- Job: lower apron of a toy robot's bumper. Its lowest point rides on the table and drops when the table ends.
- Datum: the table under the middle of the wheel axle; x left, y aft, z up.
- The bumper frame above has sockets for 2.6 mm pegs at x ±41.3, y -63.6, and a thrust face at x -13.3, y -75.2. All three faces lie at z 24; the sockets are 5.4 deep.
- The bumper shell hangs in front. Near the middle (x within ±13) it reaches down to z 17.6, with an inside radius of 83.5 about the z axis.
- Touch point: x 0, about 80 ahead, z 0.
- The bumper hinges at y -28.2, z 38.4 and drops 8 degrees. The point must climb back onto the table when moved sideways or backward.
- Load: under 0.4 N on the point, up to 3 N as the tyres drag it over an edge.
- Should be see-through. Indoor desks; 60,000 a year.

The point has to find its own way back over an edge, so its shape matters more than its strength. I make it a V, 40 mm wide at the apron's hem and 8 mm high, whose flanks climb sideways. A 1.6 mm keel behind it slopes up aft for the backward case, and stiffens the point where the V is only about 1.2 mm thick.

Clear polycarbonate gives the see-through look and bends before it cracks when the point catches. The apron is a 1.6 mm wall that follows the bumper's arc and narrows downward, so it leaves a mould parted on its upper edge. 38 pointed ribs decorate the front and stay inside the shell's radius.

Three posts rise from the hem to z 24. Two end in 2.6 mm pegs, 5 mm long, for the frame's sockets; the third only bears on the thrust face. Webs tie them to the wall, and they are cored from below against sink marks.

The model, in build123d:

```python
"""Skirt. Ribbed apron with the feeler, a V that climbs back on the table sideways, and backward on its keel."""

from math import atan2, cos, degrees, radians, sin, tan
from build123d import *

ADD, CUT, KEEP = Mode.ADD, Mode.SUBTRACT, Mode.INTERSECT
SIDES = (1, -1)  # left, right
DRAFT, BOSS_DRAFT = 0.6, 1.2
WALL = 1.6
PEG_D = 2.6
PILOT_D = 1.8
BOSS_D = 4.8


def polar(r, angle, centre=(0, 0)):
    return centre[0] + r * cos(radians(angle)), centre[1] + r * sin(radians(angle))


def bearing(a, b):
    return degrees(atan2(b[1] - a[1], b[0] - a[0]))


SKIRT = [(24, 83.4, 62.2), (18, 82.95, 61.4), (12, 82.05, 59.7), (8, 81, 57.9)]
BUMPER_BACK = -54
RIBS, RIB_STEP, FEELER_X = 38, 2.3, 20
RIB = [(23.8, 82.85, 83.35, 0.5), (17.5, 82.3, 83.2, 0.9), (11, 81.2, 82.7, 1.4), (8.6, 80.6, 81.4, 0.7)]  # z, root and tip radius, half width
SKIRT_PEG, SKIRT_POST, SKIRT_SEAT = polar(75.8, -57), polar(76.4, -100), 24


def at_x(x):
    return Plane.YZ.offset(x)


def at_y(y):
    return Plane.XZ.offset(-y)


def at_z(z):
    return Plane.XY.offset(z)


def drafted(face, way, draft):
    prism = Solid.extrude(face, way)
    if not draft:
        return prism
    along = way.normalized()
    walls = [f for f in prism.faces() if abs(f.normal_at().dot(along)) < 0.5]
    return prism.draft(walls, Plane(face.center(), z_dir=along), draft)


def pad(outline, to, draft=DRAFT, mode=ADD):
    """Extrudes a sketch from its plane to the coordinate `to`, narrowing by the mould's draft."""
    root = outline.workplanes[0]
    axis = Vector(*map(abs, root.z_dir))
    add([drafted(face, axis * (to - root.origin.dot(axis)), draft) for face in outline.sketch.faces()], mode=mode)


def block(x, y, z, pull="z", r=0, draft=DRAFT, mode=ADD):
    """A rib, lug or pocket between two x, y and z. Along the pull, the first is its root and the second its tip."""
    plane, u, v, (root, tip) = {"x": (at_x, y, z, x), "y": (at_y, x, z, y), "z": (at_z, x, y, z)}[pull]
    with BuildSketch(plane(root)) as outline:
        with Locations((sum(u) / 2, sum(v) / 2)):
            Rectangle(abs(u[1] - u[0]), abs(v[1] - v[0]))
        if r:
            fillet(outline.vertices(), r)
    pad(outline, tip, draft, mode)


def peg(root, axis, to, d, draft=DRAFT, lead=0, mode=ADD):
    """A round boss, peg or pocket of diameter d at its root, to the coordinate `to` along an axis; lead chamfers its tip."""
    length = to - root["xyz".index(axis)]
    way = Vector(*(length * (axis == name) for name in "xyz"))
    tip = d / 2 - abs(length) * tan(radians(draft))
    pin = Solid.make_cone(d / 2, tip, abs(length), Plane(root, z_dir=way)) if draft else Solid.make_cylinder(tip, abs(length), Plane(root, z_dir=way))
    add(pin.chamfer(lead, None, pin.edges().sort_by(Axis(root, way))[-1:]) if lead else pin, mode=mode)


def boss(root, axis, to, d=BOSS_D, lead=0):
    peg(root, axis, to, d, BOSS_DRAFT, lead)


def deep_pilot(mouth, axis, to):
    peg(mouth, axis, to, PILOT_D + 0.1, mode=CUT)


def dowel(root, axis, to, d=PEG_D):
    """A straight peg for a press fit, with its lead-in."""
    peg(root, axis, to, d, draft=0, lead=0.3)


def about(middle, half):
    return middle - half, middle + half


def bumper_body(rows, inset=0):
    """The bumper's form: arcs about the axle's middle, with round corners and sides that flare aft."""
    sections = []
    for z, r, half in rows:
        flare = tan(radians(4))
        with BuildSketch(at_z(z)) as section:
            Circle(r - inset)
            Polygon(*[(s * (half - inset + (y - BUMPER_BACK) * flare), y) for s, y in ((-1, -95), (1, -95), (1, -45 + inset), (-1, -45 + inset))], align=None, mode=KEEP)
            fillet(section.vertices().filter_by(lambda v: v.Y < -50), 7 - inset)
        sections.append(section.sketch.face().outer_wire())
    return Solid.make_loft(sections)


hem, nose, half = SKIRT[-1]
hollow = [(SKIRT_SEAT + 0.5, *SKIRT[0][1:]), *SKIRT[1:-1], (hem - 0.5, nose - 0.8, half)]
with BuildPart() as skirt:
    add(bumper_body(SKIRT))
    fillet(skirt.edges().group_by(Axis.Z)[0], 1)
    add(bumper_body(hollow, WALL), mode=CUT)
    block(about(0, 70), (BUMPER_BACK - 0.7, -30), (0, 30), mode=CUT)
    with BuildPart():
        boss((0, 0, hem + 1), "z", 0, 2 * (nose - 0.3))
        peg((0, 0, 0), "z", hem + 1, 2 * (nose - 1.65), BOSS_DRAFT, mode=CUT)
        with BuildSketch(at_y(-70)) as vee:
            with BuildLine():
                for s in SIDES:
                    ThreePointArc((s, 0), (s * 9, 4.9), (s * FEELER_X, hem))
                Line((-1, 0), (1, 0))
                Polyline((-FEELER_X, hem), (-FEELER_X - 2.4, hem + 1), (FEELER_X + 2.4, hem + 1), (FEELER_X, hem))
            make_face()
        pad(vee, -90, 0, KEEP)
    with BuildPart():  # keel
        block(about(0, 0.8), (1 - nose, 6 - nose), (hem, 0))
        with BuildSketch(at_x(-1)) as keel:
            Polygon((-nose, 0), (1.6 - nose, 0), (5.4 - nose, hem), (-nose, hem), align=None)
        pad(keel, 1, 0, KEEP)
    boss((0, 1.03 - nose, hem), "z", 0, 1.9, lead=0.2)
    with PolarLocations(0, RIBS, -90 - RIB_STEP * (RIBS - 1) / 2, RIB_STEP * RIBS):
        add(Solid.make_loft([Wire.make_polygon([(root, -width, z), (tip, 0, z), (root, width, z)]) for z, root, tip, width in RIB], ruled=True))
    pegs = [(s * SKIRT_PEG[0], SKIRT_PEG[1]) for s in SIDES]
    for x, y in (*pegs, SKIRT_POST):  # posts and pegs
        with BuildPart():
            with Locations(Location((x, y, 0), bearing((0, 0), (x, y)))):
                block((0, 9), about(0, 0.8), (hem, SKIRT_SEAT))
            add(bumper_body(hollow, 0.8), mode=KEEP)
        boss((x, y, hem), "z", SKIRT_SEAT, 4.2)
        deep_pilot((x, y, hem), "z", SKIRT_SEAT - WALL)
    for x, y in pegs:
        dowel((x, y, SKIRT_SEAT), "z", SKIRT_SEAT + 5)

result = skirt.part
```
